- Seals a hollow connector pedestal to a motor's frame against coolant mist, IP54.
- Everything is centred on the pedestal.
- Frame: 35 mm square recess with 4 mm corners, 0.8 mm deep. Metal meets metal round it.
- Pedestal: its underside is open over a square of 29.5 mm, apart from four posts of 3.7 mm radius round the screws.
- Four M3 screws on a 24.6 mm square run down from outside, through the posts and into blind threads. Water can creep along them.
- Four motor leads and an earth lug need the middle free.
- 3,000 needed a year.

Water has two ways in: under the foot, and down along the screws. One flat piece of nitrile stops both if it surrounds each screw as well as the opening. It is die-cut from 1 mm sheet, and the 0.8 mm recess squeezes it by 20%.

The outline is 34 mm square, 0.5 mm free of the recess on every side. Along the middle of each side the pedestal presses a strip a little over 2 mm wide.

The bore is a 28 mm circle, not a square, so that rubber remains at the corners where the posts press. About 1.8 mm is left between each screw hole and the bore, and the posts cover all of it. The holes are 3.1 mm, close round the M3 screws. Water that follows a screw then ends in its blind thread.

The part in CadQuery (millimetres):

```python
"""Pedestal gasket."""

import cadquery as cq

GASKET_T = 1
GASKET_HOLE_D = 3.1
SHELL_HOLES = 24.6
PEDESTAL_R = 4
FOOT_GASKET_W = 34
FOOT_GASKET_BORE_D = 28


gasket = (
    cq.Workplane("XY")
    .rect(FOOT_GASKET_W, FOOT_GASKET_W)
    .extrude(GASKET_T)
    .edges("|Z")
    .fillet(PEDESTAL_R)
    .faces(">Z")
    .workplane(origin=(0, 0, GASKET_T))
    .hole(FOOT_GASKET_BORE_D)
    .rarray(SHELL_HOLES, SHELL_HOLES, 2, 2)
    .hole(GASKET_HOLE_D)
)

result = gasket
```
